Two of these arms per machine carry the fixed rim pads of a chuck that centres 300 mm wafers within 0.3 mm. Radii count from the spindle's axis, heights from the floor of the hub's channel.

- Hub: a channel 6 mm wide and 4.5 mm deep, with a round inner end at radius 20.2. M2.5 threads sit in its floor at radii 25.5 and 43.5. The hub ends at radius 52.7 in a face square to the arm, which runs 4 mm down from the floor.
- Pad: 4.8 mm wide, its foot at height 2 from radius 138.5 to 145. A boss 4 mm across and 1.4 mm long points down at radius 141.7, with an M2 thread in it.
- Wafer: underside at height 7.5.

Each pad takes 0.42 N of weight at radius 150 and 4.2 N outward at height 7.9. The pad's radius must return after the arm has been off. The chuck turns in clean air and is wiped with alcohol. 600 a year.

What matters is the pad's radius. Screw holes of 2.9 mm round M2.5 screws would let it wander 0.2 mm either way, so beyond the hub the arm drops a keel 2 mm below the channel floor. Pushed home, the keel butts on the hub's end face at radius 52.7. The root is 5.96 mm wide and fits the 6 mm channel closely, which sets the direction.

The arm is milled from 6061-T6 and anodised: light, and proof against alcohol. Its blade is 5.5 mm wide and tapers from 6.5 to 5.2 mm deep. Weight and grip together bend it by (0.42 x 97³/3 + 28 x 97²/2) / (69,000 x 94) = 0.04 mm.

At the tip a 3 mm tongue has a 4.04 mm socket for the pad's boss, and a step at radius 138.5 stops the pad from turning.

The weakest place is the outer screw, whose counterbore leaves 0.6 mm on each side. I estimate that 14 N at the pad bends the arm there; that is still to be tested.

CAD program (build123d, mm):

```python
"""Fixed arm. Along x; z = 0 on the floor of the channel in the hub (the spider)."""

import math
from build123d import *

SPIDER_TOP_Z = 172.5
CHANNEL_Z = 168
SHORT_LOBE = 52.7
PAD_THREAD = (2, 4.7)
PAD_SOCKET = (4.04, 1.6)
ARM_W, ARM_ROOT, ARM_SCREW_RS, ARM_KEEL, ARM_TAPER = 6, 21.5, (25.5, 43.5), 2, 1.3
ARM_NECK = SHORT_LOBE
ARM_BLADE_W = 5.5
ARM_CHAMFER = 1
ARM_KEEL_END = 136.5
PAD_ROOT = 138.5
PAD_SCREW_R = 141.7
PAD_HEEL = 145
PAD_Z = 170
TONGUE_Z = 167
SLIP = 0.02  # play on each side of the arm's root
CLEAR = {1.6: 1.8, 2: 2.4, 2.5: 2.9, 3: 3.4, 4: 4.5, 6: 6.6}
RECESS = {1.6: 3.3, 2: 4.2, 2.5: 4.8, 3: 6.3, 4: 8}
FLUSH = {1.6: 1.6, 2: 2, 2.5: 2.5, 3: 3}  # counterbores as deep as the head is high
UP = (0, 0, 1)
DOWN = (0, 0, -1)
STANDING = (Align.CENTER, Align.CENTER, Align.MIN)
CUT = Mode.SUBTRACT


def span(size):
    return -size / 2, size / 2


def facing(points, way):
    """Places whose z points along way."""
    return [Plane(p, z_dir=way).location for p in points]


def outline(plane, corners):
    """A closed sketch through corners (a, b) or (a, b, radius)."""
    with BuildSketch(plane) as sketch:
        Polygon(*[c[:2] for c in corners], align=None)
        for a, b, *radius in corners:
            if radius:
                fillet(sketch.vertices().sort_by_distance((a, b, 0))[0], radius[0])
    return sketch.sketch


def slab(plane, corners, start, end, mode=Mode.ADD):
    extrude(outline(plane.offset(start), corners), end - start, dir=plane.z_dir, mode=mode)


def drill(points, way, d, depth):
    with Locations(*facing(points, way)):
        Cylinder(d / 2, depth, align=STANDING, mode=CUT)


def counterbore(points, way, m, sunk, depth):
    drill(points, way, RECESS[m], sunk)
    drill(points, way, CLEAR[m], depth)


top, half, out = SPIDER_TOP_Z - CHANNEL_Z, ARM_W / 2 - SLIP, ARM_NECK
pad, tongue = PAD_Z - CHANNEL_Z, TONGUE_Z - CHANNEL_Z
side = [(out, -ARM_KEEL), (ARM_KEEL_END, -ARM_KEEL), (ARM_KEEL_END + (tongue + ARM_KEEL) / math.tan(math.radians(30)), tongue),
        (PAD_HEEL, tongue), (PAD_HEEL, pad), (PAD_ROOT, pad), (PAD_ROOT, top - ARM_TAPER), (out, top)]
with BuildPart() as arm:
    slab(Plane.XZ, side, *span(ARM_BLADE_W))
    chamfer([e for e in arm.edges() if e.length > 50 and e.center().Z > 0], ARM_CHAMFER)
    slab(Plane.XY, [(ARM_ROOT, -half, 2.9), (out, -half), (out, half), (ARM_ROOT, half, 2.9)], 0, top)
    counterbore([(r, 0, top) for r in ARM_SCREW_RS], DOWN, 2.5, FLUSH[2.5], top)
    drill([(PAD_SCREW_R, 0, tongue)], UP, CLEAR[PAD_THREAD[0]], top)
    drill([(PAD_SCREW_R, 0, pad)], DOWN, *PAD_SOCKET)

result = arm.part
```
